This cap closes the top of a pool robot behind its hinged lid, and holds the pump's outlet grille. x runs from the centre plane, y rearward, z up, in mm.
- The body carries it at z 225, on a neck 104 to each side that ends at y 187. Holes of 3.9, reached from below, are at (±50.3, 84) on posts up to z 238, and at (±85, 84) and (±46, 158) at z 225.
- The lid's rear edge lies in a plane through y 46.7 at z 225, leaning 20° rearward. Leave 0.3. The cap goes on after the lid, along that plane.
- Lid hinge: axis y 74, z 253; a 6 mm bead with pivots out to x ±52.5; a leaf between x ±48.2, top at z 247, 3 thick; travel 119.5°. Blades on the body close the pivots from below.
- Grille: 54 across at y 120, standing at z 245; its barbs catch at z 248.
- Sun, chlorine, salt. 30,000 a year.

The cap has to be a smooth skin outside and half a hinge inside, so I mould it in black PC-ABS, tough enough for the hinge's ears, with a 3 mm wall.

It comes on after the lid, so the ears can't be closed bores. Each is a 6.4 mm seat with a notch that opens downward along the 20° of the seam; the pivots slip in as the cap goes down, and the body's blades shut them in. Between the ears there is room for the leaf to swing its full 119.5°. The slot in the crown is 97.2 wide, 0.4 clear of the leaf on each side.

Six bosses of 7.5 mm take thread-forming screws from below, so no screw shows. A collar with a 54 mm bore ends at z 248 and gives the grille's barbs their ledge. Ribs tie the hinge's box to this collar and to the two nearest bosses, which carry the lid's pull into the body. The crown is arched across at a radius of 600 and blends into the flanks at 20.

CAD program (FreeCAD, mm):

```python
"""Rear cap."""

import FreeCAD as App
import Part
from FreeCAD import Vector
from math import acos, copysign, cos, dist, hypot, radians, sin, tan

WALL, DRAFT, LEAST = 3, 1, 0.55  # usual and least draft
SIDES = (1, -1)  # left, right
S35 = (2.8, 3.9, 7.5)
PUMP_Y = 120
HINGE_Y, HINGE_Z, LID_OPEN = 74, 253, 119.5  # under the rear cap's skin
DECK_Z = 157
TOWER_Z = 225
SEAM_Y, SEAM_LEAN, SEAM_GAP = 22, 20, 0.3  # the lid's rear edge, from the deck up
CAP_SCREWS = [((s * x, y), TOWER_Z + rise) for x, y, rise in ((50.3, 84, 13), (85, 84, 0), (46, 158, 0)) for s in SIDES]  # place, foot of the cap's boss
EGG_Y = 20
CAP_RINGS = [(215, 110, -100, 191, 2.6), (229, 105, -94, 189, 2.6), (243, 97, -84, 184, 2.6), (257, 83, -69, 173, 2.6), (270, 60, -48, 153, 2.6)]
CAP_CROWN = [(30, 260), (70, 262), (120, 262), (165, 258), (205, 252)]
CROWN_R, CROWN_BLEND = 600, 20  # of the rear cap: across; into its flanks
SLOT_X, SLOT_FRONT, SLOT_REAR, SLOT_R, SLOT_Z = 48.6, 42, 72.7, 13, 247  # the slot on the crown, at its floor
EAR_X = 51.8
PIVOT_D = 6
PIVOT_PLAY = 0.2
GRILLE_R = 27
DUCT_TOP, COLLAR_Z = 245, 248  # the grille stands on the duct and snaps under the cap's collar; about 30 N pull it out, to clear the impeller


def slope(angle):
    return tan(radians(angle))


def polar(r, angle):
    return r * cos(radians(angle)), r * sin(radians(angle))


def rect(x0, x1, y0, y1, r=0):
    return [(x0, y0, r), (x1, y0, r), (x1, y1, r), (x0, y1, r)]


def outline(corners, inset=0, z=0):
    """A closed line through corners (x, y, radius), drawn inset further in, at height z."""
    points = [Vector(x, y, z) for x, y, _ in corners]
    hand = copysign(1, sum(a.cross(b).z for a, b in zip(points, points[1:] + points[:1])))
    turns = []
    for k, p in enumerate(points):
        a, b = (p - points[k - 1]).normalize(), (points[(k + 1) % len(points)] - p).normalize()
        na, nb = (Vector(-v.y, v.x, 0) * hand for v in (a, b))
        p = p + (na + nb) * (inset / (1 + na.dot(nb)))
        r = corners[k][2]
        if r:
            r, half = max(r - inset * copysign(1, a.cross(b).z * hand), 0.3), acos(a.dot(b)) / 2
            turns.append((p - a * (r * tan(half)), p + (b - a).normalize() * (r * (1 / cos(half) - 1)), p + b * (r * tan(half))))
        else:
            turns.append((p,))
    edges = []
    for turn, following in zip(turns, turns[1:] + turns[:1]):
        if len(turn) == 3:
            edges.append(Part.Arc(*turn).toShape())
        edges.append(Part.LineSegment(turn[-1], following[0]).toShape())
    return Part.Wire(edges)


def prism(corners, z0, z1, draft, inset=0):
    """The outline at z0, drawn to z1; it narrows by the draft on its way."""
    return Part.makeLoft([outline(corners, inset, z0), outline(corners, inset + abs(z1 - z0) * slope(draft), z1)], True, True)


def across(profile, x):
    """A profile of (y, z), x to each side."""
    points = [Vector(-x, y, z) for y, z in profile]
    return Part.Face(Part.makePolygon(points + points[:1])).extrude(Vector(2 * x, 0, 0))


def rod(at, z0, z1, d, draft):
    """A round post from z0 to z1, d across at z1, thicker toward z0 by the draft."""
    length = abs(z1 - z0)
    return Part.makeCone(d / 2 + length * slope(draft), d / 2, length, Vector(*at, z0), Vector(0, 0, copysign(1, z1 - z0)))


def pilot(at, mouth, floor, size):
    """The cored hole for a thread-forming screw; it narrows from its mouth."""
    return rod(at, mouth, floor, size[0] + 0.1 - 2 * abs(floor - mouth) * slope(LEAST), LEAST)


def shifted(line, by):
    """The points of an open line that runs toward +y, moved square to it, downward."""
    near = [(line[max(k - 1, 0)], line[min(k + 1, len(line) - 1)]) for k in range(len(line))]
    return [(y + by * (b[1] - a[1]) / dist(a, b), z - by * (b[0] - a[0]) / dist(a, b)) for (y, z), (a, b) in zip(line, near)]


def under(line, x=0):
    """The outline, across x, of all that lies under a curve of (y, z)."""
    points = [Vector(x, y, z) for y, z in line]
    corners = [points[-1], Vector(x, points[-1].y, 100), Vector(x, points[0].y, 100), points[0]]
    curve = Part.BSplineCurve()
    curve.interpolate(points)
    return Part.Wire([curve.toShape(), *(Part.LineSegment(a, b).toShape() for a, b in zip(corners, corners[1:]))])


def egg(rings, inset, seam):
    """A smooth solid through egg-shaped rings, inset square to its surface; seam is -90 (front) or 90 (rear)."""
    wires = []
    for k, (z, *sizes, full) in enumerate(rings):
        a, b = rings[max(k - 1, 0)], rings[min(k + 1, len(rings) - 1)]
        half, front, rear = (v - way * inset * hypot(1, (b[i] - a[i]) / (b[0] - a[0])) for i, (v, way) in enumerate(zip(sizes, (1, -1, 1)), 1))
        points = []
        for step in range(24):
            u, v = polar(1, seam + 15 * step)
            n, length = (2.3, rear - EGG_Y) if v > 0 else (full, EGG_Y - front)
            r = (abs(u) ** n + abs(v) ** n) ** (-1 / n)
            points.append(Vector(half * r * u, EGG_Y + length * r * v, z))
        curve = Part.BSplineCurve()
        curve.interpolate(Points=points, PeriodicFlag=True, Parameters=[float(step) for step in range(25)])
        wires.append(Part.Wire([curve.toShape()]))
    return Part.makeLoft(wires, True, False, False, 8)


def crown(line, falls, reach, inset):
    """All that lies under a crown line, whose points fall away to both sides."""
    side = [(y, z - fall) for (y, z), fall in zip(line, falls)]
    return Part.makeLoft([under(shifted(points, inset), x) for points, x in ((side, -reach), (line, 0), (side, reach))], True, False, False, 8)


def seam_y(z):
    return SEAM_Y + (z - DECK_Z) * slope(SEAM_LEAN)


def behind_seam(z0, z1, gap=0):
    return across([(seam_y(z0) + gap, z0), (260, z0), (260, z1), (seam_y(z1) + gap, z1)], 200)


def cap_dome(inset):
    dome = egg(CAP_RINGS, inset, -90).common(crown(CAP_CROWN, [140**2 / (2 * CROWN_R)] * len(CAP_CROWN), 140, inset))
    if not inset:
        # The crown's rim, without the edges of the flat front
        rim = [e for e in dome.Edges if e.CenterOfMass.z > CAP_RINGS[0][0] + 1 and e.CenterOfMass.y > CAP_CROWN[0][0] + 1]
        dome = dome.makeFillet(CROWN_BLEND, rim)
    return dome


def hinge_slot(floor=SLOT_Z):
    """The slot on the crown, down to floor; the hinge's leaf swings up through it."""
    corners = [(-SLOT_X, SLOT_FRONT, SLOT_R), (SLOT_X, SLOT_FRONT, SLOT_R), (SLOT_X, SLOT_REAR, 1.2), (-SLOT_X, SLOT_REAR, 1.2)]
    return prism(corners, floor, 268, -3, (SLOT_Z - floor) * slope(3))


def across_hinge(profile, x):
    """A profile (behind the hinge's axis, over it), x to each side."""
    return across([(HINGE_Y + y, HINGE_Z + z) for y, z in profile], x)


def leaf_room():
    """In the rear cap: the room in which the bead turns, a groove for the scar of its gate, and a notch in each ear, which opens the way the cap comes on.."""
    r, low = PIVOT_D / 2 + PIVOT_PLAY, SLOT_Z - HINGE_Z - WALL - 1
    lip, knee = Vector(*polar(r, 180 - LID_OPEN - 2), 0), Vector(*polar(r, 180 - SEAM_LEAN), 0)
    ahead = lip + Vector(*polar(6, 270 - LID_OPEN - 2), 0)
    bead = Part.makeCylinder(r, 2 * (EAR_X + 1), Vector(-EAR_X - 1, HINGE_Y, HINGE_Z), Vector(1, 0, 0))
    wings = across_hinge([(0, 0), (lip.x, lip.y), (ahead.x, ahead.y), (ahead.x, low), (r + 0.2, low), (r, 0)], SLOT_X - 0.1)
    notch = across_hinge([(0, 0), (knee.x, knee.y), (knee.x + (low - knee.y) * slope(SEAM_LEAN), low), (r + 0.2, low), (r, 0)], EAR_X + 1)
    return [bead, wings, notch, prism(rect(-9, 9, HINGE_Y, HINGE_Y + r + 0.8), HINGE_Z + low, HINGE_Z + 1.5, DRAFT)]


def make_rear_cap():
    (x, y), _ = CAP_SCREWS[0]
    rear, low = HINGE_Y + PIVOT_D / 2 + WALL, SLOT_Z - WALL
    part = cap_dome(0).cut(cap_dome(WALL))
    # Screw bosses, the grille's collar, and the hinge's box, which ribs tie to both
    inside = [*(rod(at, 264, foot, S35[2], 0.5) for at, foot in CAP_SCREWS), rod((0, PUMP_Y), 264, COLLAR_Z, 2 * GRILLE_R + 5, DRAFT),
              prism(rect(-EAR_X - 0.2, EAR_X + 0.2, SLOT_FRONT, rear + 0.2), 264, low, LEAST),
              *(prism(rect(at - 1.2, at + 1.2, rear - 1, y), 264, low + 1, LEAST) for at in (-x, x)),
              *(prism(rect(at - 1.1, at + 1.1, rear - 1, PUMP_Y - 24.5), 264, COLLAR_Z, LEAST) for at in (-12, 12))]
    middle = cap_dome(WALL / 2)
    part = part.multiFuse([shape.common(middle) for shape in inside])
    part = part.common(behind_seam(TOWER_Z, 280, SEAM_GAP))
    skin = cap_dome(WALL - 0.4)
    part = part.cut([*(pilot(at, foot, 264, S35).common(skin) for at, foot in CAP_SCREWS), rod((0, PUMP_Y), DUCT_TOP, 263, 2 * GRILLE_R, 0.6)])
    part = part.cut([hinge_slot(low - 1), *leaf_room()])
    return part.removeSplitter()


result = make_rear_cap()
Part.show(result)
```
